Design the skin of the drone's tail control surface. A foam core will fill it, and tape hinges it to the tail.

Datum is the hinge line, in the tail's upper skin. The trailing edge lies 65 mm behind it. The tail is 11.9 mm thick at the hinge and tapers in straight lines to 0.9 mm. The opening in the tail is 476 mm long, and the rear spar's face stands 1 mm ahead of the hinge. The surface swings 25° up and down.

A control horn, 2 mm thick, enters through the lower skin at mid-length, from 14 to 34 mm behind the hinge. Air loads give 0.4 N m about the hinge at 30 m/s, all taken by the horn. It sits outdoors, -20 to 50 °C, and should be light because it is far aft. 120 a year.

A closed skin resists twist best for its weight, and straight tapered sides can be folded from one flat sheet. I cut 0.4 mm polycarbonate by laser, fold it hot along two lines at the nose, and bond it shut at the trailing edge. The folds have a 0.4 mm inner radius. Paint protects it from sun.

It is 472 mm long, which leaves a small gap at both ends. The upper edge, rounded by its fold, starts about 1.3 mm behind the hinge. From there the nose face slopes back at 30°, so 25° of downward travel still clears the spar.

The horn is in the middle, so each half passes on 0.2 N m. The cell encloses about 345 mm²: 200 / (2 x 345 x 0.4) = 0.7 MPa of shear, which is very little.

A slot 2.3 x 20.6 mm in the lower skin lets the horn in. The upper skin stays whole.

The model, in CadQuery:

```python
"""Ruddervator."""

import math
import cadquery as cq

SKIN = 0.4
RIM = 0.09  # with EDGE, half the trailing edge's thickness
EDGE = 0.35  # the two sides, each SKIN thick, leave 0.08 between them there for glue
FLAP = 65
HINGE_GAP = 0.6
BEVEL = 30
RUDDER_L = 472
ARM = 28
FLAP_BEND = 0.4
HORN = 2
HORN_TAB = (-34, -14)
TAIL_FOIL = {side: (0.04, 0.76, 0.08, 0.085) for side in (1, -1)}


def wedge(foil, side, y, inset=0.0):
    """Height of the flat rear part of an aerofoil."""
    return side * (RIM + EDGE + foil[side][3] * y - inset)


def flap_corners(foil, inset=0.0):
    """A control surface's section about its hinge, or one that lies inset within it: upper front, upper rear, lower rear, lower front."""
    top, lean = wedge(foil, 1, FLAP), math.tan(math.radians(BEVEL))
    at = lambda side, y: (y, wedge(foil, side, FLAP + y, inset * math.hypot(1, foil[side][3])) - top)
    bevel = HINGE_GAP * (lean * foil[1][3] - 1) - inset * math.hypot(1, lean)  # its y at the hinge's height
    nose = lambda side: at(side, (bevel + lean * at(side, 0)[1]) / (1 - lean * side * foil[side][3]))
    return [nose(1), at(1, -FLAP), at(-1, -FLAP), nose(-1)]


def flap_body(foil, length, inset, radius):
    return (
        cq.Workplane("YZ")
        .workplane(offset=-length / 2)
        .polyline(flap_corners(foil, inset))
        .close()
        .extrude(length)
        .edges("|X and (not <Y)")
        .fillet(radius)
    )


HORN_SLOT = (HORN + 0.3, HORN_TAB[0] - 0.3, HORN_TAB[1] + 0.3)  # width, rear and front


def horn_slot(top):
    width, rear, front = HORN_SLOT
    return (
        cq.Workplane("XY")
        .box(width, front - rear, top + ARM, centered=(True, False, False))
        .translate((0, rear, -ARM))
    )


foil = TAIL_FOIL
length = RUDDER_L

skin = (
    flap_body(foil, length, 0, FLAP_BEND + SKIN)
    .cut(flap_body(foil, length, SKIN, FLAP_BEND))
    .cut(horn_slot(-7.5))
)

result = skin
```
